Please design the stub axle that carries one ball bearing on the carriage of a vacuum gate valve. Eight go into each valve, four for load wheels and four for side rollers, so one design has to serve both: 3,200 a year.

Take the carriage's outer face as zero. Inwards there is a 4.00 mm through hole in 304 stainless, 9.1 mm long at the shorter places; nothing may stick out of its far end. Outwards, a 625 bearing (5 mm bore, 5 mm wide) starts at 1.5 mm. Its inner ring is 8.5 mm across, and only that ring may be touched. The space ends at 8.8 mm.

The worst load is 310 N across the axle, at the middle of a wheel's bearing. The axle stands still while the bearing turns. Bearings are taken off at service, but the axles stay in. Expect 1e-8 mbar, no grease, and bakes at 150 °C.

The load hangs 4 mm out from the carriage's face, on a shank that has to fit a 4 mm hole. That gives 310 x 4 = 1240 N mm, or about 195 MPa in bending. Ordinary 304 yields at roughly 205 MPa, so I turn the axle from 17-4PH, which is several times stronger.

The shank is 4.025 mm, pressed in for 8 mm, and ends 1.1 mm short of the hole's far end. In a bake the carriage's hole grows only about 0.003 mm more than the shank, so the press holds.

A 7 mm collar, 1.5 mm thick, sets how deep the axle goes in and spaces the bearing off the carriage. It is smaller than the inner ring, so it cannot rub on the outer one.

The bearing seat is 4.98 mm, so the bearing slips on and off by hand. A standard retaining ring holds it, in a groove 4 mm across and 0.75 mm wide that leaves 0.15 mm of end play. The axle's end is 8.5 mm out, inside the limit.

The model, in OpenSCAD:

```openscad
// Axle. Pressed in up to its collar; the bearing slips on, under a retaining ring.

$fn = 96;

EDGE = 0.3;  // broken edges
PRESS = 0.025;
SLIP = 0.02;
WHEEL_BEARING = [5, 8.5, 16, 5];
AXLE_SEAT = WHEEL_BEARING[0];
WHEEL_W = WHEEL_BEARING[3];
AXLE_D = 4;
AXLE_L = 8;
AXLE_COLLAR = 1.5;
WHEEL_FACE = AXLE_COLLAR + WHEEL_W;
RING_D = 4;
RING_GROOVE = 0.75;
AXLE_GRIP = WHEEL_FACE + 0.1;
AXLE_TOP = AXLE_GRIP + 1.9;

// Half the section of the stepped round, its two ends chamfered by EDGE.
module outline() {
    press_r = (AXLE_D + PRESS) / 2;
    collar_r = 7 / 2;
    seat_r = (AXLE_SEAT - SLIP) / 2;
    ring_r = RING_D / 2;

    polygon([
        [0, -AXLE_L],
        [press_r - EDGE, -AXLE_L],
        [press_r, -AXLE_L + EDGE],
        [press_r, 0],
        [collar_r, 0],
        [collar_r, AXLE_COLLAR],
        [seat_r, AXLE_COLLAR],
        [seat_r, AXLE_GRIP],
        [ring_r, AXLE_GRIP],
        [ring_r, AXLE_GRIP + RING_GROOVE],
        [seat_r, AXLE_GRIP + RING_GROOVE],
        [seat_r, AXLE_TOP - EDGE],
        [seat_r - EDGE, AXLE_TOP],
        [0, AXLE_TOP]
    ]);
}

rotate_extrude() outline();
```
